A robot's wheel motor sits on a fixed axle, and the axle must not turn in its mount. This part closes the mount from above. 100 are needed a year.

All heights are from the axle's axis:

- Axle: 16 mm round, with a flat facing up at 5.5 mm, 11.6 mm wide. It is held over 42 mm of its length.
- Lower block: 42 mm along the axle and 50 mm across, bored for the axle's lower half. Its top face is at 2 mm.
- Threads in the block: M6, at ±13 mm along and ±17 mm across. Screws are tightened to 4 N m, about 3.3 kN each.
- Motor torque: 12 N m, either way, reversing often.
- Room: up to 25 mm, screw heads included.
- Dry indoor air. The wheel must come off with hand tools.

All the clamping force should land on the flat, since that is what stops the axle. The cap therefore has a channel 17 mm wide and 3 mm deep. Its floor presses on the flat, its sides clear the round, and 0.5 mm stays open between cap and block.

Four screws give 13 kN. 12 N m moves that force 0.9 mm sideways, within the middle third of the flat, so neither edge lifts.

The cap bends like a short beam. Each side pulls 6.7 kN about 14 mm from the load, or 94 N m. With 12 mm of height, 9 mm remain over the channel, and 42 × 9² / 6 = 567 mm³ gives 166 MPa. Aluminium 6061-T6 yields at about 275 MPa.

It is milled from bar, with the block's 42 × 50 mm outline and four 6.6 mm holes. It has no threads, so after tumbling it is anodised all over.

The part in CadQuery (millimetres):

```python
"""Axle cap. z = 0 is its underside, 2.5 mm above the axle's axis; the axle runs along x."""

import cadquery as cq

AXLE_Z = 85
BOTTOM_Z = 56  # underside of the lower block; like AXLE_Z, a height above the floor
CLEAR = {3: 3.4, 4: 4.5, 5: 5.5, 6: 6.6}  # clearance holes


def four(x, y, about=(0, 0)):
    """The corners of a rectangle."""
    return [(about[0] + i * x, about[1] + j * y) for j in (-1, 1) for i in (1, -1)]


SADDLE_L = 42
SADDLE_W = 50
AXLE_H = AXLE_Z - BOTTOM_Z
SADDLE_H = AXLE_H + 2
SADDLE_BOLTS = four(13, 17)
CAP_T, CAP_GAP, CAP_CHANNEL = 12, 0.5, 17  # the gap stays open, so that the cap presses on the axle's flat; its screws take 4 N m
CAP_Z = BOTTOM_Z + SADDLE_H + CAP_GAP
AXLE_FLAT = 5.5
CAP_RELIEF = AXLE_Z + AXLE_FLAT - CAP_Z

channel = cq.Workplane("XY").box(SADDLE_L, CAP_CHANNEL, CAP_RELIEF, centered=(True, True, False))

cap = (
    cq.Workplane("XY")
    .rect(SADDLE_L, SADDLE_W)
    .extrude(CAP_T)
    .edges("|Z")
    .fillet(3)
    .cut(channel)
    .faces(">Z")
    .workplane(origin=(0, 0, CAP_T))
    .pushPoints(SADDLE_BOLTS)
    .hole(CLEAR[6])
)

result = cap
```
